- Rear half of an indoor robot's outer skin; 200 a year. It takes knocks and carries the controls.
- Datum: middle of the rear face, at floor level; x to the left seen from behind.
- Outline: 500 mm wide, R95 corners, meeting the front half 338 mm ahead.
- Base plate: underside at 64, M4 threads 13 inside the outline, at x = ±110 and on each side 115 and 175 behind mid-length.
- Deck frame: underside at 262, screw holes 13 inside each side, 25 and 160 behind mid-length.
- A lidar looks out between 226 and 262, from the rear face to 135 ahead of it.
- 22 mm panel controls at (−125, 180), (125, 180), (125, 140), (−125, 130), (−65, 185).
- 60 mm fan at (0, 180), holes 50 square.
- Charging block at (0, 105): screws at ±56, ±16; its back needs a 70 × 31 opening.

At 200 a year a mould for a half skin this size doesn't pay, and flat walls suit the panel controls. So it is one piece of 2 mm 5052 sheet: laser cut, flanges folded, both corners rolled, powder coated.

The wall stops at 226 where the lidar looks out. Beyond 135 mm the sides rise to 262 and end in a 45 degree bevel that turns 15 mm inward.

Flanges 22 mm wide fold in under the base plate and under the deck frame. The lower ones have 5.2 mm holes for M4, so the shell can be lined up before it is tightened. The upper ones have 5.4 mm holes for pressed-in nuts, since nobody can hold a loose nut there.

The control holes are 22.3 mm with a notch that stops the controls turning. The fan blows through seven slots 4 mm wide, and the charging block's leads pass an 84 × 34 mm window.

The model, in CadQuery:

```python
"""Rear shell.

Drawn with its rear face toward -y. The origin is at floor level at mid-length, 338 ahead of the brief's datum,
and x runs to the right seen from behind, against the brief's x.
"""

import math
import cadquery as cq

WIDTH, LENGTH, CORNER = 500, 676, 95
SIDE, END = WIDTH / 2, LENGTH / 2
Z_SKIRT = 62
Z_SLOT = 226
Z_RIM = 262
SKIN = 2  # sheet; also the inside radius of its folds
SLOT_END, SLOT_BEVEL = 135, 15  # the lidar slot ends this far ahead of the rear face, in a bevel at 45 degrees
CLEAR = {3: 3.4, 4: 4.5, 5: 5.5, 6: 6.6, 8: 9, 10: 11}
LOOSE = 5.2  # M4 holes in the skin, which is lined up before it is tightened
CLINCH_HOLE = 5.4
PANEL_HOLE, PANEL_NOTCH = 22.3, (3.2, 24.1)  # IEC 60947-5-1 mounting hole, 22 mm, with its notch against turning: width, size over hole and notch


def four(x, y, centre=(0, 0)):
    return [(centre[0] + i * x, centre[1] + j * y) for j in (-1, 1) for i in (-1, 1)]


FLANGE, FLANGE_HOLE, RELIEF, SEAM = 22, 13, 2, 0.5
END_TAB_X, END_TAB_W, SIDE_FLANGE, TOP_FLANGE = 110, 30, (100, 190), (SEAM, 178)  # beside the tabs the wall stays flat to its edge
SHELL_SCREWS = [(i * END_TAB_X, FLANGE_HOLE - END) for i in (-1, 1)] + [(i * (SIDE - FLANGE_HOLE), -y) for i in (-1, 1) for y in (115, 175)]
TOP_SCREWS = [(i * (SIDE - FLANGE_HOLE), -y) for i in (-1, 1) for y in (25, 160)]
VENT_W = 4
VENT_PITCH = 7
VENT_COUNT = 7
Z_FAN = 180
FAN_SIZE = 60
FAN_HOLES = four(25, 25, (0, Z_FAN))
STOP_AT, SWITCH_AT, CHARGE_AT, RELEASE_AT, ANTENNA_AT = (-125, 180), (125, 180), (125, 140), (-125, 130), (-65, 185)  # x, z on the rear shell
REAR_HOLES = [STOP_AT, SWITCH_AT, CHARGE_AT, RELEASE_AT, ANTENNA_AT]
Z_DOCK = 105
DOCK_HOLES = four(56, 16, (0, Z_DOCK))
DOCK_WINDOW = (84, 34)

FRONT = cq.Workplane("XZ", origin=(0, -END, 0))  # the outer side of the rear face, as drawn; its z points out of the robot


def angle_strip(length, width, leg, thickness=SKIN):
    """A flange along x: its leg rises from the origin, its foot runs toward +y, both with their outer face on the axes."""
    bend = 2 * thickness
    return (
        cq.Workplane("YZ")
        .moveTo(0, leg)
        .lineTo(0, bend)
        .tangentArcPoint((bend, 0), relative=False)
        .lineTo(width, 0)
        .lineTo(width, thickness)
        .lineTo(bend, thickness)
        .tangentArcPoint((thickness, bend), relative=False)
        .lineTo(thickness, leg)
        .close()
        .extrude(length / 2, both=True)
    )


def add_flanges(body, places, length, width=FLANGE):
    """Folds a flange in from a wall's edge, with a relief at each end."""
    reach = 2 * SKIN + 1.5
    relief = cq.Workplane().box(length + 2 * RELIEF, 3 * SKIN, reach, centered=(True, True, False)).val()
    strip = angle_strip(length, width, reach).val()
    for place in places:
        body = body.cut(cq.Workplane(obj=relief.moved(place))).union(cq.Workplane(obj=strip.moved(place)))
    return body


def up(x, y, z, angle=0):
    return cq.Location((x, y, z), (0, 0, 1), angle)


def shell_blank():
    """A half shell, open toward +y, with the bevels that end the lidar slot and its fixing flanges."""
    height = Z_SLOT - Z_SKIRT
    inside = (
        cq.Workplane(origin=(0, SKIN - END, Z_SKIRT))
        .box(WIDTH - 2 * SKIN, END - SKIN - SEAM, height, centered=(True, False, False))
        .edges("|Z and <Y")
        .fillet(CORNER - SKIN)
    )
    shell = (
        cq.Workplane(origin=(0, -END, Z_SKIRT))
        .box(WIDTH, END - SEAM, height, centered=(True, False, False))
        .edges("|Z and <Y")
        .fillet(CORNER)
        .cut(inside)
    )

    # Wall beside the lidar slot, folded back at its end
    apex = SLOT_END - END
    bend = 2 * SKIN
    fold = apex + bend / math.tan(math.radians(22.5))
    d = 1 / math.sqrt(2)
    tip_x, tip_y = SIDE - SLOT_BEVEL, apex + SLOT_BEVEL
    lip = (
        cq.Workplane(origin=(0, 0, Z_SLOT + RELIEF))
        .moveTo(SIDE, -SEAM)
        .lineTo(SIDE, fold)
        .tangentArcPoint((SIDE - bend - bend * d, fold - bend * d), relative=False)
        .lineTo(tip_x, tip_y)
        .lineTo(tip_x + SKIN * d, tip_y + SKIN * d)
        .lineTo(SIDE - bend - SKIN * d, fold - SKIN * d)
        .tangentArcPoint((SIDE - SKIN, fold), relative=False)
        .lineTo(SIDE - SKIN, -SEAM)
        .close()
        .extrude(Z_RIM - Z_SLOT - RELIEF)
    )
    web = cq.Workplane(origin=(SIDE - SKIN, fold + 1, Z_SLOT)).box(SKIN, -SEAM - fold - 1, RELIEF, centered=False)
    lip = lip.union(web)
    shell = shell.union(lip).union(lip.mirror("YZ"))

    shell = add_flanges(shell, [up(i * END_TAB_X, -END, Z_SKIRT) for i in (-1, 1)], END_TAB_W)
    shell = add_flanges(shell, [up(i * SIDE, -sum(SIDE_FLANGE) / 2, Z_SKIRT, i * 90) for i in (-1, 1)], SIDE_FLANGE[1] - SIDE_FLANGE[0])
    over = cq.Location((0, 0, 0), (0, 1, 0), 180)
    shell = add_flanges(shell, [up(i * SIDE, -sum(TOP_FLANGE) / 2, Z_RIM, i * 90) * over for i in (-1, 1)], TOP_FLANGE[1] - TOP_FLANGE[0])

    for z, points, diameter in ((Z_SKIRT, SHELL_SCREWS, LOOSE), (Z_RIM - SKIN, TOP_SCREWS, CLINCH_HOLE)):
        shell = shell.cut(cq.Workplane(origin=(0, 0, z)).pushPoints(points).circle(diameter / 2).extrude(SKIN))
    return shell


# The controls' x is the brief's, so it changes sign here
notch = PANEL_NOTCH[1] - PANEL_HOLE / 2
shell = (
    shell_blank()
    .copyWorkplane(FRONT)
    .pushPoints([(-x, z) for x, z in REAR_HOLES])
    .circle(PANEL_HOLE / 2)
    .cutBlind(-SKIN)
    .pushPoints([(-x, z + notch / 2) for x, z in REAR_HOLES])
    .rect(PANEL_NOTCH[0], notch)
    .cutBlind(-SKIN)
    .pushPoints(FAN_HOLES + DOCK_HOLES)
    .circle(CLEAR[4] / 2)
    .cutBlind(-SKIN)
)
for k in range(VENT_COUNT):
    rise = (k - VENT_COUNT // 2) * VENT_PITCH
    shell = (
        shell.pushPoints([(0, Z_FAN + rise)])
        .slot2D(2 * round(math.sqrt((FAN_SIZE / 2 - 3) ** 2 - rise ** 2)), VENT_W)
        .cutBlind(-SKIN)
    )
window = (
    cq.Workplane(origin=(0, -END, Z_DOCK))
    .box(DOCK_WINDOW[0], 4 * SKIN, DOCK_WINDOW[1])
    .edges("|Y")
    .fillet(4)
)
shell = shell.cut(window)

result = shell
```
